The main shaft of a breaker's operator, Ø30, turns by 42° at each operation and passes through two upright steel sheets, only 4 mm thick. Each sheet needs a housing for the shaft's bush: two per breaker, 1,200 a year.

- Bush, bought: sintered bronze, body Ø38 x 16 mm, flange Ø46 x 4 mm. It is pressed in from the sheet's outer side, and its body should be held over its full length.
- Sheet: mild steel, with a Ø46.2 hole on the shaft's axis.
- Inner side: a hub may turn 0.2 mm from the sheet, so nothing may stand out there.
- Outer side: free within 32 mm of the axis.
- Load: up to 5 kN across the shaft, in shocks as the breaker closes and opens.
- Both bushes must line up once the sheets are assembled.
- The sheet is powder coated with the housing in place. Indoor use.

A 4 mm sheet would hold only a quarter of the bush's 16 mm body, so it needs a thicker seat. Folding cannot give that; a turned ring welded to the sheet does. Mild steel welds well to the sheet and is strong enough: 5,000 / (38 × 16) = 8 MPa under the bush.

A spigot of Ø46 fits the sheet's hole and centres the ring. It is 4 mm long, so it ends flush inside, clear of the turning hub. Outside, a collar of Ø54 x 12 mm rests on the sheet and takes the weld round its edge. Spigot and collar together give the 16 mm that the bush needs, and the collar's end carries the bush's flange. Its radius of 27 mm leaves 5 mm of the free space for the weld.

Its Ø38 bore is finished only after welding, because the heat would pull it out of line. Chamfers of 0.4 mm lead the bush in.

CAD program (FreeCAD, mm):

```python
"""Jack boss."""

import FreeCAD as App
import Part
from FreeCAD import Vector

EDGE = 0.4  # chamfer on turned ends
SHEET_T = 4
JACK_BOSS_L = 12
JACK_BUSH_D = 38


def rims(shape, bottom, top):
    """The round edges of both ends."""
    return [
        e
        for e in shape.Edges
        if isinstance(e.Curve, Part.Circle)
        and min(abs(e.CenterOfMass.z - bottom), abs(e.CenterOfMass.z - top)) < 1e-4
    ]


def boss(bore, spigot, inside, outside, shoulder=4):
    """A bearing boss whose shoulder, z = 0, is welded to a sheet."""
    base = Vector(0, 0, -inside)
    housing = Part.makeCylinder(spigot / 2 + shoulder, outside)
    housing = housing.fuse(Part.makeCylinder(spigot / 2, inside, base))
    housing = housing.cut(Part.makeCylinder(bore / 2, inside + outside, base))
    housing = housing.removeSplitter()
    return housing.makeChamfer(EDGE, rims(housing, -inside, outside))


def make_jack_boss():
    return boss(JACK_BUSH_D, 46, SHEET_T, JACK_BOSS_L)


result = make_jack_boss()
Part.show(result)
```
